Each welding table hangs in a welded cradle, and two of these carry it; that makes 300 a year. Datum: where the table's turning axis (z, up) crosses the tilt axis (y, toward the stand).

- Deck plate: rests on top with its underside at z = −15, from y = −150 to 200, and runs on between the two sides to the hub plate, where it leaves a gap 190 mm wide and 140 mm deep for the tilt drive's screws.
- Hub plate of the tilt drive: face at y = 455, reaching from z = −115 to 115.
- The turning motor, 130 mm square, hangs between the sides down to z = −186.
- The table's skirt turns at z = 80 and above, out to y = 433.
- A folded pan closes the box below and in front, with M5 screws at y = ±110 and at z = −45.
- One side, either one, takes an M32 × 1.5 hose fitting.

Table, drive and work weigh about 320 kg, centred at worst at y = −95. It tilts past 90° both ways.

The load sits up to 550 mm from its support, so the side works as an upright beam: a 12 mm S235 plate, laser-cut, drilled, tapped and chamfered, then welded to deck and hub plate.

In front it is a deep box wall down to z = −202, which hides the motor with 16 mm to spare. Toward the hub it becomes an arm from z = −102 to 60, kept 20 mm under the turning skirt. Slopes lead one into the other. The lower one meets the arm in a radius of 80 mm; its corner at the box, at y = 140, is sharp, but bears only 11 MPa, as pressure when the table is level. The upper one starts from a hollow corner of 10 mm at y = 212, and 40 mm rounds its outer corner.

The narrowest place, about 100 mm high, is at y = 212. There each side takes 320 × 9.81 × (0.212 + 0.095) / 2 = 482 Nm, or 24 MPa; even doubled in the 10 mm corner, that is 48 of the 235 MPa at which S235 yields. Tilted to 90°, the two sides act as flanges, tied by the deck. Beside the deck's gap each also bends across its 12 mm, with 320 × 9.81 / 2 × 0.14 / 2 = 110 Nm, or 28 MPa at most.

Twelve millimetres also leaves room for the pan's M5 threads in the plate's edge. Both sides have the M32 thread, so one piece serves left and right; the spare hole gets a plug.

The model, in OpenSCAD:

```openscad
// Cradle side, drawn lying flat: x here is the brief's y, y is the brief's z, and z runs through the thickness.

$fn = 96;
eps = 0.01;

TABLE_TOP = 670;
TILT_H = 490;
FACING = 1;  // taken off the deck plate's top once the cradle is welded
M5_PITCH = 0.8;
M5_CORE = 4.2;
GLAND_D = 32;  // IEC 60423 M32 x 1.5 entries
FLANGE_TO = 74;  // reducer of the tilt and turning drives
REGISTER = 4;
ADAPTER_T = 50;
ADAPTER_BACK = FLANGE_TO + ADAPTER_T;
PLATE_T = 20;
TABLE_T = 12;
FACEPLATE_T = 44;
TILT_SEAT = 471;
CRADLE_FRONT = -150;
CRADLE_DECK = 200;
CRADLE_DOWN = -202;
CRADLE_BOX = 140;
CRADLE_ARM = [-102, 60];
SIDE_T = 12;
PAN_SCREWS = [-110, 110];
CRADLE_GLAND = [-90, -80];
SCREW_DEPTH = 11;

DRIVE_TURN_Z = TABLE_TOP - TILT_H - TABLE_T - FACEPLATE_T + REGISTER;
HUB_FROM_Y = TILT_SEAT + REGISTER - PLATE_T;
DECK_UP = DRIVE_TURN_Z - ADAPTER_BACK - PLATE_T + FACING;

CRADLE_SIDE = [
    [CRADLE_FRONT, CRADLE_DOWN, 6],
    [CRADLE_BOX, CRADLE_DOWN, 6],
    [CRADLE_BOX, CRADLE_DOWN + 60],
    [CRADLE_DECK + 50, CRADLE_ARM[0], 80],
    [HUB_FROM_Y, CRADLE_ARM[0]],
    [HUB_FROM_Y, CRADLE_ARM[1]],
    [CRADLE_DECK + 70, CRADLE_ARM[1], 40],
    [CRADLE_DECK + 12, DECK_UP, 10],
    [CRADLE_FRONT, DECK_UP]
];

function xy(p) = [p[0], p[1]];
function unit(v) = v / norm(v);

// The points of a corner of radius r at p, between its neighbours
function rounded(before, p, after, r, steps = 24) =
    let (
        a = unit(before - p),
        b = unit(after - p),
        half = acos(a * b) / 2,
        centre = p + unit(a + b) * r / sin(half),
        from = p + a * r / tan(half) - centre,
        start = atan2(from[1], from[0]),
        sweep = (180 - 2 * half) * sign(cross(p - before, after - p))
    )
    [for (i = [0:steps])
        let (t = start + sweep * i / steps)
        centre + r * [cos(t), sin(t)]];

// The face inside a polygon; a third number rounds that corner.
module outline(points) {
    n = len(points);
    polygon([
        for (k = [0:n - 1])
            let (p = points[k])
            each (len(p) > 2
                ? rounded(xy(points[(k + n - 1) % n]), xy(p), xy(points[(k + 1) % n]), p[2])
                : [p])
    ]);
}

// A blind thread is drilled three pitches deeper.
module tapped_m5(depth) {
    floor_z = -depth - 3 * M5_PITCH;
    rotate_extrude()
        polygon([
            [0, floor_z - 0.18 * M5_CORE],
            [M5_CORE / 2, floor_z],
            [M5_CORE / 2, -depth],
            [5 / 2, -depth],
            [5 / 2, eps],
            [0, eps]
        ]);
}

difference() {
    linear_extrude(SIDE_T)
        outline(CRADLE_SIDE);

    translate([CRADLE_GLAND[0], CRADLE_GLAND[1], -eps])
        cylinder(d = GLAND_D, h = SIDE_T + 2 * eps);

    for (x = PAN_SCREWS)
        translate([x, CRADLE_DOWN, SIDE_T / 2])
            rotate([90, 0, 0])
                tapped_m5(SCREW_DEPTH);

    translate([CRADLE_FRONT, DECK_UP - 30, SIDE_T / 2])
        rotate([0, -90, 0])
            tapped_m5(SCREW_DEPTH);
}
```
